At a robot's elbow a belt pulley swings the forearm. This link joins that pulley to the drive unit that rolls the forearm. Two a year.

Datum: the elbow's axis, with "forward" along the forearm.

- Axle 20 mm. Pulley 22 mm wide, centred, with four M4 threads through it on a 35 mm circle at 45°. The belt's back runs at 27 mm radius and needs guiding at both sides.
- The upper arm's fork has inner faces 34 mm apart and a radius of 30 mm.
- Drive unit: 88 mm across, 98 mm long, its axis pointing forward, 86 mm to one side. Its mounting face is 36 mm forward, with a 58 mm nose, eight M4 threads on a 74 mm circle from 22.5°, and a 3 mm dowel there at 135° from the direction of the elbow.
- A flange turns 7 mm in front of that face.
- Peak torque about the elbow: 39 N m.

Two thin ears have to grow into a large ring with no soft joint between, so I mill the link from one block of 6061.

The ears are 5 mm thick and stand 22 mm apart, against the pulley. Outside they measure 32 mm, which leaves 1 mm a side in the fork. With a radius of 29 mm they stand 2 mm above the belt's back and are its flanges too. Eight countersunk M4 screws drive them: 39 / (8 × 0.0175) = 280 N each.

The unit sits in a cup of 89 mm bore and 3.5 mm wall, against a 6 mm end wall with a 58 mm opening. Its screws are countersunk as well, since the flange turns 1 mm in front. The cup's side is 38 mm from the elbow's axis, 8 mm outside the fork.

Where the ears meet the cup they are some 50 mm high, so 39 N m bends them with less than 10 MPa. Radii of 8.2 mm ease the corners.

CAD program (FreeCAD, mm):

```python
"""Elbow link."""

import math
import FreeCAD as App
import Part
from FreeCAD import Vector

CLEAR = {2: 2.4, 2.5: 2.7, 3: 3.4, 4: 4.5, 5: 5.5, 6: 6.6, 8: 8.4}
SINK = 2.24  # head of an ISO 10642 screw, in diameters
X, Y, Z = Vector(1, 0, 0), Vector(0, 1, 0), Vector(0, 0, 1)


def pos(x, y, z=0):
    return App.Placement(Vector(x, y, z), App.Rotation())


def rot(axis, angle):
    return App.Placement(Vector(), App.Rotation(axis, angle))


TO_Y = rot(X, -90)
FROM_Y = rot(X, 90)


def drill(places, d, depth, sink=0):
    r = d / 2
    cutter = Part.makeCylinder(r, depth + 0.1, Vector(0, 0, -depth - 0.05))
    if sink:
        deep = sink / 2 - r
        cutter = cutter.fuse(Part.makeCone(r, sink / 2 + 0.05, deep + 0.05, Vector(0, 0, -deep)))
    return [cutter.transformed(p.toMatrix()) for p in places]


def cleared(places, m, depth, sunk=False):
    return drill(places, CLEAR[m], depth, SINK * m * sunk)


def reamed(places, d, depth):
    return drill(places, d, depth)


def spaced(count, first=0):
    return [first + 360 * k / count for k in range(count)]


def polar(r, angle):
    return r * math.cos(math.radians(angle)), r * math.sin(math.radians(angle))


def circle_of(r, angles, z=0):
    return [rot(Z, a) * pos(r, 0, z) for a in angles]


def each(frames, places):
    return [f * p for f in frames for p in places]


CLOCK_PIN = 3
DOWEL_PLAY = 0.03
ELBOW_OFFSET = 86
UNIT_L = 98
NOSE_R = 29
MOUNT_T = 6
UNIT_BOLT_R = 37
EIGHTHS = spaced(8, 22.5)
CASE_PIN = pos(0, -UNIT_BOLT_R)
ROLL_CASE = rot(Z, 225)


def case_pin_hole(mount):
    return reamed([mount * CASE_PIN], CLOCK_PIN + DOWEL_PLAY, MOUNT_T)


PULLEY_W = 22
FORK_IN = 17
EAR_R = 29
EAR_T = 5
ELBOW_AXLE_R = 10
EAR_BOLTS = circle_of(17.5, spaced(4, 45), PULLEY_W / 2 + EAR_T)
ELBOW_BORE_R = ELBOW_AXLE_R + 0.025  # the axle slips through ears and pulley
CUP_R, CUP_IN, CUP_BACK, CUP_FACE = 48, 44.5, -10, 36
FILLET_R = 8.2
MOUNT = pos(-ELBOW_OFFSET, 0, CUP_FACE + MOUNT_T)
LINK_HOLES = (cleared(each([MOUNT], circle_of(UNIT_BOLT_R, EIGHTHS)), 4, MOUNT_T, sunk=True)
              + cleared(each([TO_Y, FROM_Y], EAR_BOLTS), 4, EAR_T, sunk=True)
              + case_pin_hole(MOUNT * ROLL_CASE))


def ear_root(y, side):
    """Fillet between the cup and the ear's face at y: its ends on cup and ear, and its middle."""
    cy = y + side * FILLET_R
    reach = math.sqrt((CUP_R + FILLET_R) ** 2 - cy ** 2)
    k = CUP_R / (CUP_R + FILLET_R)
    centre = Vector(reach - ELBOW_OFFSET, cy, -CUP_R)
    on_cup = Vector(reach * k - ELBOW_OFFSET, cy * k, -CUP_R)
    on_ear = Vector(centre.x, y, -CUP_R)
    middle = (on_cup - centre) + (on_ear - centre)
    middle.normalize()
    return on_cup, centre + middle * FILLET_R, on_ear


def arc(a, b, c):
    return Part.Arc(a, b, c).toShape()


def line(a, b):
    return Part.LineSegment(a, b).toShape()


# the ears are the belt's flanges too
inner, outer = PULLEY_W / 2, PULLEY_W / 2 + EAR_T
tip = EAR_R + 1
low_out, low_in = ear_root(-outer, -1), ear_root(-inner, 1)
high_in, high_out = ear_root(inner, -1), ear_root(outer, 1)
low_tip = [Vector(tip, -outer, -CUP_R), Vector(tip, -inner, -CUP_R)]
high_tip = [Vector(tip, inner, -CUP_R), Vector(tip, outer, -CUP_R)]
plan = Part.Wire([
    arc(high_out[0], Vector(-ELBOW_OFFSET - CUP_R, 0, -CUP_R), low_out[0]),
    arc(*low_out),
    line(low_out[2], low_tip[0]),
    line(low_tip[0], low_tip[1]),
    line(low_tip[1], low_in[2]),
    arc(*reversed(low_in)),
    arc(low_in[0], Vector(-ELBOW_OFFSET + CUP_R, 0, -CUP_R), high_in[0]),
    arc(*high_in),
    line(high_in[2], high_tip[0]),
    line(high_tip[0], high_tip[1]),
    line(high_tip[1], high_out[2]),
    arc(*reversed(high_out)),
])
link = Part.Face(plan).extrude(Vector(0, 0, 2 * CUP_R))

outline = [(-2 * ELBOW_OFFSET, CUP_BACK), (-33, CUP_BACK), polar(EAR_R, 230), polar(EAR_R, 70),
           (-33, CUP_FACE + MOUNT_T), (-2 * ELBOW_OFFSET, CUP_FACE + MOUNT_T)]
points = [Vector(x, 2 * CUP_R, z) for x, z in outline]
side = Part.Face(Part.makePolygon(points + points[:1])).extrude(Vector(0, -4 * CUP_R, 0))
side = side.makeFillet(FILLET_R, [e for e in side.Edges if abs(e.CenterOfMass.x + 33) < 0.001])
side = side.fuse(Part.makeCylinder(EAR_R, 4 * CUP_R, Vector(0, 2 * CUP_R, 0), Vector(0, -1, 0)))
link = link.common(side).removeSplitter()

cup_base = Vector(-ELBOW_OFFSET, 0, CUP_BACK)
link = link.cut(Part.makeCylinder(CUP_IN, CUP_FACE - CUP_BACK, cup_base))
link = link.cut(Part.makeCylinder(NOSE_R, UNIT_L, cup_base))
link = link.cut(Part.makeCylinder(ELBOW_BORE_R, 2 * FORK_IN, Vector(0, -FORK_IN, 0), Y))
for hole in LINK_HOLES:
    link = link.cut(hole)

result = link.removeSplitter()
Part.show(result)
```
